A robot charges by backing against a post in a wet barn. Design the sprung pin that carries the current: 25 A at 28.8 V, several times a day, in ammonia. Places are measured outward from the chassis wall's outer face.

A plastic block guides the pin in a 30 mm bore, from 1 to 31 mm, behind a wiper for a 30 mm rod, and in a 12 mm bore, from -40 to -20 mm. Between them lies a compression spring, 16 mm across and 36 mm long when fitted, with its foot at -20 mm. The cable's lug, 2 mm thick with a hole for M8, goes on behind the block with a locknut, and also stops the pin's outward travel.

The pin's face must stand at 56 mm when free, and at 41 mm when pushed home. 800 a year.

Current, guidance and the spring's seat all fit in one turned piece, so there is no joint inside to corrode. Phosphor bronze conducts and wears well; 25 µm of nickel protects it from ammonia.

The front is a barrel just under 30 mm thick and 40 mm long, from 16 to 56 mm. It always fills the wiper, and its back is the spring's seat. Pushed in by 15 mm, it reaches the end of its bore at 1 mm, which ends the travel. A stem just under 12 mm thick runs in the rear bore, so the pin is held at two places and can't tilt when the post meets it off centre.

The stem ends at -40 mm in a shoulder for the lug, followed by 16 mm of M8 thread. Its core of about 33 mm² is the smallest section: 25 A / 33 mm² = 0.8 A/mm². A 2 mm chamfer rounds off the contact face.

The model, in FreeCAD:

```python
"""Contact."""

import FreeCAD as App
import Part
from FreeCAD import Vector

DOCK_NECK = (44, 104, 40)
CONTACT_D = 12
BARREL = (30, 40)
CONTACT_FACE = 56
BARREL_BACK = CONTACT_FACE - BARREL[1]


def section(profile):
    """The half section of a round piece through (radius, z) or (radius, z, chamfer)."""
    corners = [Vector(p[0], 0, p[1]) for p in profile]
    points = []
    for i, p in enumerate(profile):
        corner = corners[i]
        if len(p) > 2:
            for neighbour in (corners[i - 1], corners[(i + 1) % len(corners)]):
                along = (neighbour - corner).normalize()
                points.append(corner + along * p[2])
        else:
            points.append(corner)
    return Part.Face(Part.makePolygon(points + [points[0]]))


STEM_END, STEM_R, BARREL_FIT = -DOCK_NECK[2], CONTACT_D / 2 - 0.08, BARREL[0] / 2 - 0.08
CONTACT = [(0, STEM_END - 16), (4, STEM_END - 16, 0.8), (4, STEM_END), (STEM_R, STEM_END, 0.3), (STEM_R, BARREL_BACK), (BARREL_FIT, BARREL_BACK, 1),
           (BARREL_FIT, CONTACT_FACE, 2), (0, CONTACT_FACE)]

result = section(CONTACT).revolve(Vector(0, 0, 0), Vector(0, 0, 1), 360)
Part.show(result)
```
